In a toilet tank, this part rides on the flapper's lifting chain and holds the flapper open until the water falls to its level.

- Lift when submerged: 0.2 to 0.3 N. Less may let the flapper drop early; more starts to unload the shut seal.
- The chain has 3.2 mm beads at 4.4 mm pitch and must pass right through, threaded by hand.
- Two stops, each 1 mm thick and 23 mm in diameter, snap onto the middles of any two links and shut the part in. The room between them is therefore a whole number of pitches less 1 mm.
- It must not soak up water over five years in a cold, chlorinated tank.
- 300,000 a year, at very low cost.

Lift is volume, so the part is a plain cylinder of closed-cell polyethylene foam, which doesn't soak. It is sliced from extruded rod and pierced in a jig, with no mould to pay for; that asks for one section throughout and square ends, which also suit the flat stops.

The height follows from the chain. Stops five links apart leave 5 × 4.4 − 1 = 21 mm, so 20 mm fits with 1 mm of play. At 40 mm in diameter, less the bore, it displaces 24.9 cm³ and lifts 0.24 N before its own small weight. Four links would leave 16.6 mm; with the same play that diameter would lift only 0.19 N.

The 4 mm bore gives the 3.2 mm beads 0.8 mm of clearance, so the chain drops through.

The model, in CadQuery:

```python
"""Float."""

import cadquery as cq

FLOAT_D = 40
FLOAT_H = 20
FLOAT_BORE = 4  # the chain drops through

result = (
    cq.Workplane("XY")
    .circle(FLOAT_D / 2)
    .circle(FLOAT_BORE / 2)
    .extrude(FLOAT_H)
)
```
